Patients rest their forearms on a bare metal tube, 30 mm in diameter, beside a moving seat, and it needs a soft core for a pad. From the rear upright's front face the tube runs straight for 471 mm and then starts to bend down. It is welded at both ends before any padding goes on. A thin white cover, 1 mm thick, will be closed round the core afterwards, and the seat's back stands so near that the finished pad may not exceed 70 mm in diameter. Hard leaning, up to 600 N, is the tube's business. Ten pieces a year.

Nothing can be slid over a tube that is welded at both ends, so the core must open. Foam tube with a slit along one side snaps over from above or below and springs shut; a 0.6 mm slit is all that it takes, and with the slit turned down the arm never feels it.

The bore is 30 mm, the tube's own size, so the foam sits without slack but has no squeeze to hold it; glue on the tube keeps it from creeping and from turning its slit up. At 56 mm outside there are 13 mm of foam under the arm, and with its cover the pad comes to 58 mm, clear of the seat's back.

I cut it to 470 mm, which fills the straight part and stops before the bend, where a straight foam tube would wrinkle. Stock tube cut with a knife needs no mould for so few pieces.

CAD program (CadQuery, mm):

```python
"""Arm foam, drawn standing on its rear end; the slit, at +x, faces down on the armrest."""

import cadquery as cq

HOOP_D = 30
PAD_D = 58
SLEEVE_T = 1
PAD_SLIT = 0.6
ARM_PAD = 470

foam = cq.Workplane("XY").circle(PAD_D / 2 - SLEEVE_T).circle(HOOP_D / 2).extrude(ARM_PAD)

# The armrests are welded at both ends, so their foam is slit.
slit = cq.Workplane("XY").box(PAD_D, PAD_SLIT, ARM_PAD, centered=(False, True, False))

result = foam.cut(slit)
```
